Needed: the top plate of a toy robot's box body, 2,000 a year, for use in dry classrooms. It ties the two side walls together and carries what stands on top. Datum: middle of the nose edge; x sideways, y aft.
- The side walls stand at x = ±9.5 to ±12.5. Each has three fingers, 10 mm long and 3 high, at y = 16, 51.5 and 87. The walls end at y = 116.
- An upright face plate, 3 mm sheet (2.95 to 3.10), stands across the body at y = 8.5 on a tenon 10 wide and 3 long.
- A gearbox lies 0.25 mm below, so nothing may stand out underneath.
- A 60 g battery box is taped on top, on a pad 45 x 19 mm centred at y = 81.
- A cable socket, 7 mm wide, hangs below the middle. A cable tie, 2.5 x 1 mm, must hold it at y = 106 against a 5 N pull.
- Children push it together by hand.

This is a flat plate with openings, and 3 mm MDF cut by laser gives all of them in one pass. At 3 mm the wall fingers end flush on top and the face plate's tenon ends flush below, clear of the gearbox.

The plate is 25 mm wide, out to the walls' outer faces, and 113 mm long, just short of their ends. Its six edge notches are 9.95 mm for 10 mm fingers, so they grip, and their mouths are eased by 0.3 mm to start the push. The mortise for the face plate works the same way: 9.95 mm along the tenon for grip, but 3.1 mm across, so that the thickest sheet still enters.

Two slots, 2.5 x 3.5 mm, let the tie pass. Their inner edges are 7 mm apart, the width of the socket, so the tie draws straight up its sides. Behind them 5.25 mm of plate remains, ample for 5 N.

CAD program (CadQuery, mm):

```python
"""Deck."""

import cadquery as cq

SHEET = 3
GRIP = 0.05  # hand push fit at the narrow side of the cut's taper: notches and mortise are this much under size
SLOT_W = SHEET + 0.1  # across a sheet's faces: takes sheet of 2.95 to 3.10
LEAD_IN = 0.3
ROOM_W = 19
BODY_W = ROOM_W + 2 * SHEET
DECK_L = 113
FINGER = 10
DECK_FINGERS = (16, 51.5, 87)
STALK_Y = 7
TENON_W = 10
MOUTH_Y = 109
SOCKET_W = 7
RIB_L, RIB_GAP = 1.5, 3
TIE_W = 2.5
TIE_T = 1
TIE_Y = -RIB_L - RIB_GAP / 2
TIE_SLOT_W, TIE_SLOT_L = TIE_T + 1.5, TIE_W + 1


def notch():
    """Grips a finger; it lies on an edge along y, and its mouth is eased either way."""
    lead_ins = (
        cq.Workplane("XY")
        .pushPoints([(0, (FINGER - GRIP) / 2), (0, (GRIP - FINGER) / 2)])
        .polygon(4, 2 * LEAD_IN)
        .extrude(SHEET)
    )
    return cq.Workplane("XY").rect(2 * SHEET, FINGER - GRIP).extrude(SHEET).union(lead_ins)


def notched_plate(length, fingers):
    plate = cq.Workplane("XY").box(BODY_W, length, SHEET, centered=(True, False, False))
    for side in (1, -1):
        for y in fingers:
            plate = plate.cut(notch().translate((side * BODY_W / 2, y, 0)))
    return plate


mortise = (  # for the face plate
    cq.Workplane("XY")
    .center(0, STALK_Y + SHEET / 2)
    .rect(TENON_W - GRIP, SLOT_W)
    .extrude(SHEET)
)
tie_slots = (  # for the tie round the socket
    cq.Workplane("XY")
    .pushPoints([(side * (SOCKET_W + TIE_SLOT_W) / 2, MOUTH_Y + TIE_Y) for side in (1, -1)])
    .rect(TIE_SLOT_W, TIE_SLOT_L)
    .extrude(SHEET)
)
deck = notched_plate(DECK_L, DECK_FINGERS).cut(mortise).cut(tie_slots)

result = deck
```
